Guests set the water temperature with this knob. It also houses the button that lets them go past 38 °C. Heights run outward from the knob's open rim.

- Spindle: 8 mm, 24 teeth 0.5 mm deep, from 9 to 21 mm, with an M4 thread in its end for an M4 × 10 screw, head 7 mm.
- Stop ring inside the knob: 34.4 mm across, up to 22.5 mm.
- Button: 8 mm, sliding radially at 29 mm height, 3.5 mm inward. Its spring rests 5.8 mm from the axis.
- Toe pin through the button: 4 mm, parallel to the axis, 15.6 mm out, from 18.5 to 34.5 mm. It must not twist, and must keep the button in.
- Cap over the screw: rim 12.6 × 1.5 mm, flush; plug 8.5 mm with an O-ring for an 8.6 mm bore. It must be removable.
- A scale 23 mm from the axis stays visible.
- Turns 170°, by wet hands. 5,000 a year.

So many features in one small body call for a die casting: zinc, polished and chrome plated, with the splines broached and the button and cap bores machined.

The knob is a cup, 41 mm across and 38 mm long, with a 2.2 mm wall that clears the stop ring by at least 0.7 mm. A rib reaching about 23 mm from the axis gives wet fingers a hold.

The hub takes 12 mm of spline. A 3 mm web above it carries the screw head. Above that, the 8.6 mm bore ends in a 13 mm recess for the cap, with a 3 mm notch for prising it out.

The button runs in an 8.1 mm cross bore. Two cheeks leave a 4.3 mm slot for the toe pin, so the button can't twist. Pushed out by its spring, the pin meets the cup's inner wall, which keeps the button in without another part.

The model, in FreeCAD:

```python
"""Temperature knob."""

from math import acos, cos, degrees, radians, sin, tan

import FreeCAD as App
import Part
from FreeCAD import Vector

LEAD_ANGLE = 20
DRAFT = 1
KNOB_D = 41
KNOB_L = 38
POINTER = 23.5
CAP_D = 13
BUTTON_D = 8
BUTTON_Z = 29
KNOB_WALL = 2.2
HUB_D = 15
STEM_D = 8
STEM_GRIP = 12
STEM_PLAY = 0.06
STAT_HUB = 9
HUB_WEB = 3
CAP_T = 1.5
CAP_PLUG = 8.6
NOTCH_W = 3
NOTCH_R = 9
TOE_D = 4
SPRING_SEAT = 5.8
SPINDLE_SPLINE = (STEM_D, 24)
SPLINE_DEPTH = 0.5


def polar(r, angle, z=0.0):
    return Vector(r * cos(radians(angle)), r * sin(radians(angle)), z)


def rod(d, z0, z1):
    return Part.makeCylinder(d / 2, z1 - z0, Vector(0, 0, z0))


def lead_in(d, z, length):
    """Eases an O-ring into the bore that begins at this plane."""
    return Part.makeCone(
        d / 2, d / 2 + length * tan(radians(LEAD_ANGLE)), length, Vector(0, 0, z - length)
    )


def serration(d, teeth, play=0.0):
    return [
        polar(d / 2 + play - SPLINE_DEPTH * (k % 2), 180 * k / teeth, STAT_HUB)
        for k in range(2 * teeth)
    ]


def knob_room():
    r, height = KNOB_D / 2 - KNOB_WALL, KNOB_L - KNOB_WALL
    room = Part.makeCone(r, r - height * tan(radians(DRAFT)), height)
    return room.makeFillet(0.8, [e for e in room.Edges if e.BoundBox.ZMin > height - 0.1])


def knob_plan(inset, z):
    """The round of the knob, with flanks that run tangent from it to the pointer's tip."""
    spread = degrees(acos(KNOB_D / 2 / POINTER))
    left, right = 270 - spread, 270 + spread
    r, tip_r = KNOB_D / 2 - inset, 2.5 - inset
    tip = Vector(0, 2.5 / cos(radians(spread)) - POINTER, 0)
    up = Vector(0, 0, 1)
    return Part.Wire([
        Part.makeCircle(r, Vector(0, 0, z), up, right - 360, left),
        Part.makeLine(polar(r, left, z), tip + polar(tip_r, left, z)),
        Part.makeCircle(tip_r, tip + Vector(0, 0, z), up, left, right),
        Part.makeLine(tip + polar(tip_r, right, z), polar(r, right, z)),
    ])


def knob(hub):
    """A cup with a pointer rib below and a hub that begins so far inside it."""
    cup = Part.makeLoft(
        [knob_plan(0, 0), knob_plan(KNOB_L * tan(radians(0.7)), KNOB_L)], True, True
    )
    cup = cup.makeFillet(0.6, [e for e in cup.Edges if e.BoundBox.ZMin > KNOB_L - 0.1])
    cup = cup.cut(knob_room())

    boss_r, boss_l = HUB_D / 2 + 0.3, KNOB_L - 1 - hub
    boss = Part.makeCone(
        boss_r - boss_l * tan(radians(DRAFT)), boss_r, boss_l, Vector(0, 0, hub)
    )
    body = cup.fuse(boss).removeSplitter()
    ceiling = KNOB_L - KNOB_WALL
    hub_root = [
        e
        for e in body.Edges
        if e.BoundBox.ZMin > ceiling - 0.5
        and e.BoundBox.ZMax < ceiling + 0.5
        and e.BoundBox.XMin > -HUB_D
        and e.BoundBox.XMax < HUB_D
    ]
    return body.makeFillet(0.8, hub_root)


SCREW_SEAT, CAP_SEAT = STAT_HUB + STEM_GRIP + HUB_WEB, KNOB_L - CAP_T


def cheek(x):
    z0, z1 = BUTTON_Z - BUTTON_D / 2 - 1.3, KNOB_L - 1
    inset = (z1 - z0) * tan(radians(0.6))
    a, b = 4.2 / 2, 14.8 / 2
    wedge = Part.makeWedge(
        inset - a, 0, inset - b, -b, -a,
        a - inset, z1 - z0, b - inset, b, a,
    )
    wedge.rotate(Vector(0, 0, 0), Vector(1, 0, 0), 90)
    wedge.translate(Vector(x, 11, z0))
    return wedge


def temperature_knob_casting():
    # cheeks that guide the button and its toe
    pitch = TOE_D + 4.5
    cheeks = [cheek(-pitch / 2), cheek(pitch / 2)]
    # a notch to prise the cap out
    x = -NOTCH_W / 2
    notch = Part.Face(Part.makePolygon([
        Vector(x, -NOTCH_R, KNOB_L),
        Vector(x, 0.5 - CAP_D / 2, CAP_SEAT),
        Vector(x, 0.5 - CAP_D / 2, KNOB_L),
        Vector(x, -NOTCH_R, KNOB_L),
    ])).extrude(Vector(NOTCH_W, 0, 0))
    return (
        knob(STAT_HUB)
        .multiFuse(cheeks)
        .cut(rod(4.5, STAT_HUB, KNOB_L))
        .cut(rod(CAP_D, CAP_SEAT, KNOB_L))
        .cut(lead_in(CAP_PLUG - 0.6, CAP_SEAT, 2))
        .cut(notch)
    )


teeth = serration(*SPINDLE_SPLINE, STEM_PLAY)
stem_socket = Part.Face(Part.makePolygon(teeth + teeth[:1])).extrude(Vector(0, 0, STEM_GRIP))
button_bore = Part.makeCylinder(
    (BUTTON_D + 0.1) / 2,
    KNOB_D - SPRING_SEAT,
    Vector(0, SPRING_SEAT, BUTTON_Z),
    Vector(0, 1, 0),
)

result = (
    temperature_knob_casting()
    .cut(stem_socket)
    .cut(rod(CAP_PLUG, SCREW_SEAT, KNOB_L))
    .cut(button_bore)
    .removeSplitter()
)
Part.show(result)
```
